- Foot of a spring balancer in a robot arm: it ties the spring's steel can to a yoke.
- All heights count from the yoke's face, upward.
- Yoke: an M16 stud stands 17 mm out of its face, on the centreline.
- Can: 66 mm bore, 70 mm outside, lower end at 16 mm. It has a 12.2 mm cross hole at 40 mm for a 12 mm pin.
- Bellows: its rubber cuff covers 0 to 16 mm and fits a 74 mm diameter. Inside is a bead 3 mm deep, from 5 to 11 mm.
- A moving piston comes down to 55 mm.
- Pull from the can: 470 to 3,300 N, at every stroke of the arm.
- Grease inside, dust and oil mist outside.
- 1,600 a year.

Every interface here is round and on one axis, except the cross hole, so I turn the anchor from C45 bar and drill that hole in a jig.

The foot is 74 mm across and 16 mm high, with a groove 6 mm wide and 3 mm deep for the cuff's bead. Its upper face also stops the can. Above it a 65.7 mm spigot enters the can with 0.3 mm of play and ends at 52 mm, 3 mm short of the piston.

The pull passes through the 12 mm pin in double shear: 3,300 / (2 × 113) = 15 N/mm². The pin is a press fit in a hole reamed to 11.98 mm, so it can't wander into the bellows.

The M16 thread is 21 mm deep for the stud's 17. Its tap drill ends at about 31 mm, just under the cross hole, which begins at 34. Blackening is enough under the bellows.

The part in build123d (millimetres):

```python
"""Spring anchor."""

from math import radians, tan
from build123d import *

SEATED = 0.02
CUFF_D = 74
CUFF_H = 16
CAN_D = 70
CAN_WALL = 2
ANCHOR_H = 52
CAN_PIN_D = 12
CAN_PIN_Z = 40
CAN_BORE = CAN_D - 2 * CAN_WALL
PITCH = {3: 0.5, 4: 0.7, 5: 0.8, 6: 1, 8: 1.25, 10: 1.5, 12: 1.75, 16: 2, 20: 2.5, 24: 3}


def on_y(y, x=0, z=0, way=None):
    """A frame whose z points along y, away from the part's axis unless told otherwise."""
    return Plane((x, y, z), x_dir=(1, 0, 0), z_dir=(0, way or (1 if y > 0 else -1), 0)).location


HOME, OVER = Location(), Rot(180, 0, 0)


def half_section(profile):
    """Points (r, z) of a turned profile (diameter, z); a corner's third number is its chamfer."""
    points = [Vector(c[0] / 2, c[1]) for c in profile]
    section = []
    for k, (corner, p) in enumerate(zip(profile, points)):
        neighbours = (points[k - 1], points[(k + 1) % len(points)])
        section += [p + (q - p).normalized() * corner[2] for q in neighbours] if len(corner) == 3 else [p]
    return [(p.X, p.Y) for p in section]


def turned(profile, frames=(HOME,), mode=Mode.ADD):
    """Revolves a profile about the z of each frame."""
    with BuildPart() as feature:
        with BuildSketch(Plane.XZ):
            Polygon(*half_section(profile), align=None)
        revolve()
    add([frame * feature.part for frame in frames], mode=mode)


def drill_point(d):
    return d / 2 / tan(radians(59))


def drilled(frames, d, depth, blind=False):
    turned([(0, 0), (d, 0), (d, -depth), (0, -depth - blind * drill_point(d))], frames, Mode.SUBTRACT)


def threaded(frames, size, depth):
    """Blind tapped holes, with the tap drill three pitches deeper."""
    core, floor = size - PITCH[size], depth + 3 * PITCH[size]
    turned([(0, 0), (size, 0), (size, -depth), (core, -depth), (core, -floor), (0, -floor - drill_point(core))], frames, Mode.SUBTRACT)


CUFF_BEAD = [(CUFF_D, 5), (CUFF_D - 6, 5), (CUFF_D - 6, 11), (CUFF_D, 11)]
CUFF_SEAT = [(CUFF_D, 0, 0.5), *CUFF_BEAD, (CUFF_D, CUFF_H, 0.5)]
CAN_SPIGOT = CAN_BORE - 0.3
CAN_PIN_SEAT = CAN_PIN_D - SEATED
SPRING_ANCHOR = [(0, 0), *CUFF_SEAT, (CAN_SPIGOT, CUFF_H), (CAN_SPIGOT, ANCHOR_H, 1), (0, ANCHOR_H)]
AT_CAN_PIN = on_y(CAN_D / 2, 0, CAN_PIN_Z)

with BuildPart() as part:
    turned(SPRING_ANCHOR)
    threaded([OVER], 16, 21)
    drilled([AT_CAN_PIN], CAN_PIN_SEAT, CAN_D)

result = part.part
```
